Design the wheel that joins a rope's eye to a rotating crank pin. The pin is stainless steel, 8 mm in diameter, and leaves 16.4 mm between its shoulder and a retaining clip. The rope is 8 mm braided polyester; a ferrule 22 mm from the pin's axis closes the eye.

The crank turns at up to 55 rpm in either direction while the rope stays nearly upright, so the wheel makes one turn on the pin per crank turn. The rope pulls with 143 N when running and 250 N at rest. It can also go slack, and the eye must then stay on.

No grease, please: it hangs near bedding. We build 40 a year.

Running dry on a steel pin points to acetal. Turned from bar in one chucking, groove and bore come out true to each other.

The wheel is 16 mm wide, which leaves 0.4 mm of end play, and its reamed bore is 8.1 mm. Running pressure is 143 N / (8 × 16 mm) = 1.1 MPa at only 0.023 m/s, a light duty for acetal.

The groove has a 4.5 mm radius for the 8 mm rope, flanks flared by 15 degrees and rounded lips. Its floor is 16 mm across, which leaves almost 4 mm of wall round the bore. The flanges are 32 mm across, so the whole rope lies below their rims. They are also 100 mm round, while the closed eye measures about 73 mm inside: a slack eye cannot climb over.

The part in build123d (millimetres):

```python
"""Thimble."""

import math
from build123d import *

ROPE_D = 8
SHEAVE_W = 16
GROOVE_R = 4.5
GROOVE_FLARE, GROOVE_LIP = 15, 1  # each flank opens by so many degrees, and ends in this radius
PIN_D = 8
THIMBLE_D, THIMBLE_R = 32, 12  # the whole rope lies below the flanges


def tangents(circles):
    """The straights of a path round (x, y, radius) circles, which lie to its left if the radius is positive: (from, to, left)."""
    runs = []
    for (x0, y0, r0), (x1, y1, r1) in zip(circles, circles[1:]):
        heading = math.atan2(y1 - y0, x1 - x0) - math.asin((r1 - r0) / math.hypot(x1 - x0, y1 - y0))
        left = Vector(-math.sin(heading), math.cos(heading))
        runs.append((Vector(x0, y0) - left * r0, Vector(x1, y1) - left * r1, left))
    return runs


def track(runs, side=0):
    """The straights and the arcs between them, so far to their left."""
    return ([Edge.make_line(a + left * side, b + left * side) for a, b, left in runs] +
            [Edge.make_tangent_arc(b + left * side, b - a, c + after * side) for (a, b, left), (c, _, after) in zip(runs, runs[1:])])


def groove_circles(d, rope_r):
    """The groove's outline, from face to face: it runs round a lip, the floor and the other lip, as (radius, z, radius of the arc)."""
    root, lip, flare = rope_r - ROPE_D / 2 + GROOVE_R, d / 2 - GROOVE_LIP, math.radians(GROOVE_FLARE)
    z = (GROOVE_R + GROOVE_LIP) / math.cos(flare) + (lip - root) * math.tan(flare)
    return [(d / 2, SHEAVE_W / 2, 0), (lip, z, -GROOVE_LIP), (root, 0, GROOVE_R), (lip, -z, -GROOVE_LIP), (d / 2, -SHEAVE_W / 2, 0)]


THIMBLE_BORE = PIN_D + 0.1
d = THIMBLE_D
rope_r = THIMBLE_R
bore = THIMBLE_BORE

with BuildPart() as wheel:
    with BuildSketch(Plane.XZ):
        with BuildLine():
            add(track(tangents(groove_circles(d, rope_r))))
            Polyline((d / 2, SHEAVE_W / 2), (0, SHEAVE_W / 2), (0, -SHEAVE_W / 2), (d / 2, -SHEAVE_W / 2))
        make_face()
    revolve(axis=Axis.Z)
    faces = wheel.faces().filter_by(Plane.XY)
    chamfer(faces.edges(), 1)
    Hole(bore / 2)

result = wheel.part
```
